Five copper conductors, 1.2 mm thick and lying at Z = -2.1 to -0.9, join the diodes of an alternator rectifier, and this part holds and insulates them, at up to about 180 °C and under a soldering iron. Its back, Z = 0, rests on two live lugs, 15 mm round, at X = ±38. At X = 38 a stud comes through with a 13 mm shoulder and a 14.6 mm head from Z = -8 to -11. At X = -38 an earthed steel sleeve, 8 mm with a 9.3 collar bearing at Z = -1.5, passes the live lug's 10.7 bore (8 deep) and a spacer, up to an earthed lug at Z = 11. Both heads must clamp the part lightly. Eight diode leads, 1.5 x 1.2 mm, pass through at Y = -1.5, X = ±5, ±9, ±19 and ±23; three glass diodes, 4.3 mm thick, lie along Y at X = 0 and ±14. 200,000 a year.

Soldering beside the plastic and long heat call for PPS-GF40, which melts at about 280 °C. It is injection moulded round the conductors, so they need no fixings.

The plate is 3 mm thick and covers each conductor by 0.9. Draft of 1° runs both ways from the conductors' back face, where the tool parts. Four slots, 6.6 wide, each pass two leads, and three windows, 5 wide, take the glass diodes.

A cup, 17 across, surrounds the stud's head. On the other side a tube, 10.4 across and 10.5 long, keeps the earthed sleeve from the live lug; it reaches 2.5 past that lug and stops 0.5 before the earthed one.

Round stud and sleeve stand twelve small ribs each. They grip by 0.1 on the diameter and stand 0.5 above their floor. The heads flatten them by 0.2 and stay 0.3 clear, so tolerances do not turn into a hard clamp on the plastic. Two curved ribs and some small holes complete the face.

CAD program (FreeCAD, mm):

```python
"""Terminal board."""

import FreeCAD as App
import Part
from FreeCAD import Vector
import math

AXIS = 38                                   # each axis from the middle of the bar
LINED_BORE = 10.7
SLEEVE_D = 8
COLLAR_D = 9.3
COLLAR_TO = -1.5
PLAY = 0.3
LEAD_IN = 0.2
DRAFT, SEAT_DRAFT = 1, 0.5
NEGATIVE_UNDER = 5
POSITIVE_UNDER = 8
STATION = 14
STATIONS = [k * STATION for k in (1.5, 0.5, -0.5, -1.5)]
WINDOWS = [STATION, 0, -STATION]
LEAD_T = 1.2
LEAD_Y = (NEGATIVE_UNDER - POSITIVE_UNDER) / 2
BOARD_T, BOARD_TOP, BOARD_BOTTOM = 3, 10.5, -14.5
TOP_X, RAMP_X, EYE_D, CORNER_R = 27, 31.5, 15.5, 2
LOBE_X, LOBE_Y, LOBE_D = -35.5, -11.5, 13.5
CUP_D, CUP_TO = 17, -10.5
SQUARE, ROUND_D = 7.7, COLLAR_D + PLAY
TUBE_D, TUBE_L = LINED_BORE - PLAY, 10.5        # lines the live lug round the sleeve and centres the eye spacer
CRUSH_RIBS, CRUSH_R = 12, 0.3
GRIP, NIP = 0.1, 0.2                            # the ribs' interference on the diameter, and under each head
HEAD_GAP = 0.3                                  # each head stays clear of the floor that the ribs stand on
RIB_R, RIB_W, RIB_H, RIB_ARC = 9.9, 1, 0.8, (-50, 40)
WINDOW_W, WINDOW_BOTTOM, WINDOW_R, EAR_W = 5, -5.3, 0.6, 8.8
HOLE_X, HOLE_Y, HOLE_D = 25, 3.2, 2
INDEX_HOLE, INDEX_D = (25.8, 7), 1.2
SLOT_W, SLOT_TOP = 6.6, LEAD_Y + LEAD_T / 2 + 0.7
STRIP_T, BEND_R, STRIP_R, RELIEF = 1.2, 1, 0.4, 0.5
STRIP_FRONT, STRIP_BACK = -(BOARD_T + STRIP_T) / 2, -(BOARD_T - STRIP_T) / 2
PRONG_X, PRONG_W, PRONG_TIP, TAB_R = 2, 1.5, -7.4, 0.7
PRONG_ROOT = LEAD_Y - LEAD_T / 2 - STRIP_T - BEND_R
INNER_TAB, OUTER_TAB, TAB_W, TAB_ROOT, TAB_TIP = 23.2, 29, 2.2, -11.5, -6.5
PRONG_BEND_W, TAB_BEND_W = 2.4, 4               # the tabs stay wide up to the board's face
FIELD_TAB, FIELD_TIP = -39.5, -5
POST_W, POST_TOP = 2, 14.3
STUB_X, STUB_W, STUB_TOP, NOTCH_W, NOTCH_H = -22, 5, 10.7, 4.5, 1.5
UPPER, LOWER, FIELD_RUN = (-7, PRONG_ROOT - RELIEF), (-13.5, -8), (5.4, 7.2)    # edges of the buried tracks
KNEE_X, KNEE_ANGLE = 22, 25                     # where two tracks turn down to their tabs
FIELD_LANE, MITRE, SPUR = (6.5, 8.3), 3, 1.5
HEAD_D = 14.6
HEAD_TO = -8
SHOULDER_D = 13


def lean(depth, draft=DRAFT):
    return depth * math.tan(math.radians(draft))


def polar(x, y, r, angle, z=0):
    """The point at a radius and an angle from (x, y)."""
    return Vector(x + r * math.cos(math.radians(angle)), y + r * math.sin(math.radians(angle)), z)


def rounded(points, r, sharp=()):
    """The corners of a counterclockwise polygon as arcs (centre x, centre y, radius, first and last outward angle).

    The radius is negative at inward corners, and 0 at the heights in `sharp`.
    """
    corners = []
    for before, (x, y), after in zip(points[-1:] + points[:-1], points, points[1:] + points[:1]):
        start = math.degrees(math.atan2(y - before[1], x - before[0])) - 90
        turn = (math.degrees(math.atan2(after[1] - y, after[0] - x)) - 90 - start + 180) % 360 - 180
        radius = 0 if any(abs(y - level) < 0.01 for level in sharp) else math.copysign(r, turn)
        centre = polar(x, y, -radius / math.cos(math.radians(turn / 2)), start + turn / 2)
        corners.append((centre.x, centre.y, radius, start, start + turn))
    return corners


def outline(corners, z, inset=0):
    """The edges along the corners' arcs and the straight lines between them."""
    edges = []
    for (x, y, r, start, end), (x2, y2, r2, start2, _) in zip(corners, corners[1:] + corners[:1]):
        last, ahead = polar(x, y, r - inset, end, z), polar(x2, y2, r2 - inset, start2, z)
        if r:
            first, middle = polar(x, y, r - inset, start, z), polar(x, y, r - inset, (start + end) / 2, z)
            edges.append(Part.Arc(first, middle, last).toShape())
        if last.distanceToPoint(ahead) > 1e-6:
            edges.append(Part.makeLine(last, ahead))
    return edges


def drafted(corners, z, depth, angle=DRAFT):
    """The rounded outline extruded from z, narrowing by the angle on its way."""
    near, far = outline(corners, z), outline(corners, z + depth, lean(abs(depth), angle))
    faces = [Part.Face(Part.Wire(near)), Part.Face(Part.Wire(far))]
    for low, high in zip(near, far):
        a, b = [v.Point for v in low.Vertexes]
        c, d = [v.Point for v in high.Vertexes]
        if isinstance(low.Curve, Part.Circle):
            sweep = math.degrees(low.LastParameter - low.FirstParameter)
            faces.append(Part.makeLine(a, c).revolve(low.Curve.Center, low.Curve.Axis, sweep))
        else:
            faces.append(Part.Face(Part.makePolygon([a, b, d, c, a])))
    return Part.makeSolid(Part.makeShell(faces))


def cone(x, y, r, z, depth, angle=DRAFT):
    """A circle extruded from z, narrowing by the angle on its way."""
    height = abs(depth)
    return Part.makeCone(r - lean(height, angle), r, height, Vector(x, y, z + depth), Vector(0, 0, -depth))


def tooth(x, width, foot, top):
    """Four corners of a tooth on a track's upper edge, from right to left."""
    return [(x + width / 2, foot), (x + width / 2, top), (x - width / 2, top), (x - width / 2, foot)]


def phase_layout(station, window=None):
    """The buried outline of a stator strip, and its tabs (x, root, width in the bend, width, tip, way). A spur reaches the window."""
    side, middle = (1 if station > 0 else -1), abs(station)
    outer = middle > STATION
    tab, stem, neck = (OUTER_TAB if outer else INNER_TAB), PRONG_X + PRONG_BEND_W / 2, TAB_ROOT + RELIEF
    left, right, prongs = tab - TAB_BEND_W / 2, tab + TAB_BEND_W / 2, [middle + PRONG_X, middle - PRONG_X]
    fork = [p for x in prongs for p in tooth(x, PRONG_BEND_W, UPPER[1], PRONG_ROOT)]
    spur = [] if window is None else [(abs(window) - SPUR, UPPER[1]), (abs(window) - SPUR, UPPER[0])]
    if outer:       # along the upper track, which widens toward the tab
        points = fork + spur + [(KNEE_X, UPPER[0]), (left, UPPER[0] - lean(left - KNEE_X, KNEE_ANGLE)), (left, TAB_ROOT), (right, TAB_ROOT),
                                (right, UPPER[1] - MITRE), (right - MITRE, UPPER[1])]
    else:           # down a stem, then along the lower track, which is notched beside the tab's bend
        points = fork[1:] + spur + [(middle - stem, UPPER[0])] if spur else fork[1:-1]
        points += [(middle - stem, LOWER[0]), (left - MITRE, LOWER[0]), (left - STRIP_T, neck), (left, neck), (left, TAB_ROOT), (right, TAB_ROOT),
                   (right, LOWER[1] - lean(right - KNEE_X, KNEE_ANGLE)), (KNEE_X, LOWER[1]), (middle + stem, LOWER[1])]
    tabs = [(side * x, PRONG_ROOT, PRONG_BEND_W, PRONG_W, PRONG_TIP, 1) for x in prongs] + [(side * tab, TAB_ROOT, TAB_BEND_W, TAB_W, TAB_TIP, -1)]
    return [(side * x, y) for x, y in points][::side], tabs


def field_layout():
    """The D+ strip: along the top past three solder posts and a bare stub, then round the eye to the regulator's tab."""
    (low, high), (near, far) = FIELD_RUN, FIELD_LANE
    left, right, foot, outer_mitre = FIELD_TAB - TAB_W / 2, FIELD_TAB + TAB_W / 2, -far - RELIEF, MITRE + 1
    points = [p for x in WINDOWS for p in tooth(x, POST_W, high, POST_TOP)][1:] + tooth(STUB_X, STUB_W, high, STUB_TOP)
    points += [(near - AXIS + outer_mitre, high), (near - AXIS, high - outer_mitre), (near - AXIS, MITRE - near), (near - AXIS - MITRE, -near),
               (left, -near), (left, foot), (right, foot), (right, -far),
               (far - AXIS - outer_mitre, -far), (far - AXIS, outer_mitre - far), (far - AXIS, low - MITRE), (far - AXIS + MITRE, low),
               (STATION + POST_W / 2, low)]
    return points, [(FIELD_TAB, foot, TAB_W, TAB_W, FIELD_TIP, -1)]


U_LAYOUT = phase_layout(STATIONS[0], WINDOWS[0])
V_LAYOUT = phase_layout(STATIONS[1], WINDOWS[1])
STAR_LAYOUT = phase_layout(STATIONS[2])
W_LAYOUT = phase_layout(STATIONS[3], WINDOWS[2])
FIELD_LAYOUT = field_layout()


def bent_tab(bend_w, width, tip):
    """A tab that leaves the strip toward +Y and turns out through the board's face."""
    x, z = bend_w / 2, STRIP_FRONT - BEND_R
    section = Part.makePolygon([Vector(-x, 0, STRIP_FRONT), Vector(x, 0, STRIP_FRONT), Vector(x, 0, STRIP_BACK),
                                Vector(-x, 0, STRIP_BACK), Vector(-x, 0, STRIP_FRONT)])
    bend = Part.Face(section).revolve(Vector(0, 0, z), Vector(-1, 0, 0), 90)
    leg = Part.makeBox(width, STRIP_T, z - tip, Vector(-width / 2, BEND_R, tip))
    leg = leg.makeFillet(TAB_R, [e for e in leg.Edges if e.BoundBox.ZMax < tip + 0.01 and e.BoundBox.YLength > STRIP_T / 2])
    return bend.fuse(leg)


def strip(points, tabs):
    roots = [root for _, root, *_ in tabs]
    flat = Part.Face(Part.Wire(outline(rounded(points, STRIP_R, roots), STRIP_FRONT)))
    bent = [bent_tab(bend_w, width, tip).rotated(Vector(0, 0, 0), Vector(0, 0, 1), 90 - 90 * way).translated(Vector(x, root, 0))
            for x, root, bend_w, width, tip, way in tabs]
    return flat.extrude(Vector(0, 0, STRIP_T)).multiFuse(bent)


def strips():
    return [strip(*layout) for layout in (U_LAYOUT, V_LAYOUT, STAR_LAYOUT, W_LAYOUT, FIELD_LAYOUT)]


def crush_ribs(x, shaft, head):
    """V ribs that grip stud or sleeve. As that seats on its lug, its head at Z = `head` flattens their tips and clamps the board."""
    middle, end = x + (shaft - GRIP) / 2 + CRUSH_R, head - NIP
    square = Part.makePolygon([polar(middle, 0, CRUSH_R, a) for a in (0, 90, 180, 270, 0)])
    rib = Part.Face(square).extrude(Vector(0, 0, end))
    rib = rib.makeChamfer(LEAD_IN / 2, [e for e in rib.Edges if e.CenterOfMass.z < end + 0.01])
    return [rib.rotated(Vector(x, 0, 0), Vector(0, 0, 1), k * 360 / CRUSH_RIBS) for k in range(CRUSH_RIBS)]


def plate_corners():
    """The board's outline at the parting. Its right end lies inside the cup."""
    half = [(RAMP_X, BOARD_BOTTOM), (AXIS, -EYE_D / 2), (AXIS, EYE_D / 2), (RAMP_X, EYE_D / 2), (TOP_X, BOARD_TOP)]
    corners = rounded(half + [(-x, y) for x, y in reversed(half)], CORNER_R)[:7]
    # Round the eye and the lobe, with a fillet in the nook after each
    eye, lobe = EYE_D / 2 + CORNER_R, LOBE_D / 2 + CORNER_R
    gap = math.hypot(LOBE_X + AXIS, LOBE_Y)
    way = math.degrees(math.atan2(LOBE_Y, LOBE_X + AXIS)) + 360
    eye_end = way - math.degrees(math.acos((eye ** 2 + gap ** 2 - lobe ** 2) / (2 * eye * gap)))
    lobe_start = way - 180 + math.degrees(math.acos((lobe ** 2 + gap ** 2 - eye ** 2) / (2 * lobe * gap)))
    lobe_end = 360 + math.degrees(math.asin((BOARD_BOTTOM - CORNER_R - LOBE_Y) / lobe))
    nook, foot = polar(-AXIS, 0, eye, eye_end), polar(LOBE_X, LOBE_Y, lobe, lobe_end)
    return corners + [(-AXIS, 0, EYE_D / 2, 90, eye_end), (nook.x, nook.y, -CORNER_R, eye_end, lobe_start),
                      (LOBE_X, LOBE_Y, LOBE_D / 2, lobe_start, lobe_end), (foot.x, foot.y, -CORNER_R, lobe_end, 270)]


def window_corners(x, width, top, r):
    """A rounded rectangle that stands on the windows' bottom edge."""
    left, right = x - width / 2, x + width / 2
    return rounded([(left, WINDOW_BOTTOM), (right, WINDOW_BOTTOM), (right, top), (left, top)], r)


def board_body():
    """The board without the room for its strips, drafted both ways from their back face."""
    depths = (-STRIP_BACK, -BOARD_T - STRIP_BACK)
    cup_floor, eye_floor = HEAD_TO + HEAD_GAP, COLLAR_TO + HEAD_GAP
    plate = plate_corners()
    upper, lower = [drafted(plate, STRIP_BACK, depth) for depth in depths]
    # Cup round the stud's head and shoulder, and tube round the sleeve
    cup = [cone(AXIS, 0, CUP_D / 2, STRIP_BACK, end - STRIP_BACK) for end in (0, CUP_TO)]
    tube = cone(-AXIS, 0, TUBE_D / 2, 0, TUBE_L, SEAT_DRAFT)
    body = upper.multiFuse([lower, tube] + cup).removeSplitter()
    for x, d, mouth, floor in (AXIS, SHOULDER_D, 0, cup_floor), (AXIS, HEAD_D, CUP_TO, cup_floor), (-AXIS, SLEEVE_D, TUBE_L, eye_floor):
        body = body.cut(cone(x, 0, (d + PLAY) / 2 + lean(abs(floor - mouth), SEAT_DRAFT), mouth, floor - mouth, SEAT_DRAFT))
    depth = BOARD_T + eye_floor     # eye
    squares = [Part.makePolygon([polar(-AXIS, 0, side / math.sqrt(2), a, z) for a in (0, 90, 180, 270, 0)])
               for side, z in ((SQUARE, -BOARD_T), (SQUARE - 2 * lean(depth, SEAT_DRAFT), eye_floor))]
    body = body.cut(Part.makeLoft(squares, True, True))
    body = body.cut(cone(-AXIS, 0, ROUND_D / 2, -BOARD_T, depth, SEAT_DRAFT))
    body = body.multiFuse(crush_ribs(AXIS, SHOULDER_D, HEAD_TO) + crush_ribs(-AXIS, SLEEVE_D, COLLAR_TO))
    # A curved rib beside each mounting axis
    start, end = RIB_ARC
    first, last = polar(-AXIS, 0, RIB_R, start), polar(-AXIS, 0, RIB_R, end)
    rib = drafted([(-AXIS, 0, RIB_R + RIB_W / 2, start, end), (last.x, last.y, RIB_W / 2, end, end + 180),
                   (-AXIS, 0, -(RIB_R - RIB_W / 2), end + 180, start + 180), (first.x, first.y, RIB_W / 2, start + 180, start + 360)],
                  -BOARD_T, -RIB_H)
    body = body.multiFuse([rib, rib.mirror(Vector(0, 0, 0), Vector(1, 0, 0))]).removeSplitter()
    # Windows for the field diodes, slots for the power diodes' leads, and three small holes
    openings = [window_corners(x, WINDOW_W, HOLE_Y, WINDOW_R) for x in WINDOWS]
    ear_x = (EAR_W - HOLE_D) / 2
    openings += [[(x + ear_x, HOLE_Y, HOLE_D / 2, -90, 90), (x - ear_x, HOLE_Y, HOLE_D / 2, 90, 270)] for x in WINDOWS]
    openings += [window_corners(x, SLOT_W, SLOT_TOP, STRIP_R) for x in STATIONS]
    holes = [(HOLE_X, HOLE_Y, HOLE_D / 2), (-HOLE_X, HOLE_Y, HOLE_D / 2), (*INDEX_HOLE, INDEX_D / 2)]
    for depth in depths:
        body = body.cut([drafted(opening, STRIP_BACK, depth, -DRAFT) for opening in openings]
                        + [cone(x, y, r, STRIP_BACK, depth, -DRAFT) for x, y, r in holes])
    for x in WINDOWS:       # grooves for the field diodes' leads
        body = body.cut(Part.makeBox(POST_W, POST_TOP - UPPER[0], -STRIP_BACK, Vector(x - POST_W / 2, UPPER[0], STRIP_BACK)))
    # notch that bares the stub
    notch = Part.makeBox(NOTCH_W, NOTCH_H, BOARD_T / 2, Vector(STUB_X - NOTCH_W / 2, BOARD_TOP - NOTCH_H, -BOARD_T))
    return body.cut(notch).removeSplitter()


result = board_body().cut(strips()).removeSplitter()
Part.show(result)
```
